Sheet walls of a hydraulic tank are too thin to hold a pipe thread, so this part provides one at four places: shut-off valve, strainer, drain plug and filler. All four fittings have G3/4 threads, 12 mm long on valve and strainer and 14 mm on plug and filler. The filler comes through the lid from above and seals there; the others seal on this part's free end, under a collar of 32 mm. The walls are steel, 3 mm thick at the ends and 6 mm in the lid, each with a 28 mm hole behind the part. Oil stands at the joint without pressure, but the valve is turned by hand and carries a hose. With 60 tanks a year, 240 pieces are needed.

One piece serves all four fittings, so it is made to suit the longest thread. At 16 mm it takes the plug's 14 mm with 2 mm to spare. The filler passes the 6 mm lid first and still has 8 mm of thread in it.

It is drilled, tapped G3/4 right through and parted off S235 round bar, which welds readily to the tank's steel. The bar is 42 mm in diameter. That leaves almost 8 mm of wall round the thread, so the weld's heat hardly distorts it, and the 32 mm collars find a full sealing face.

The ends are plain and alike, so the welder cannot fit it the wrong way round. The outer face stays free of paint, as the seal lies on it.

The model, in FreeCAD:

```python
"""Tank boss. Port G3/4."""

import FreeCAD as App
import Part
from FreeCAD import Vector

G34 = 26.44
TANK_BOSS_D = 42
TANK_BOSS_L = 16

outside = TANK_BOSS_D
bore = G34
length = TANK_BOSS_L

body = Part.makeCylinder(outside / 2, length)
result = body.cut(Part.makeCylinder(bore / 2, length))

Part.show(result)
```
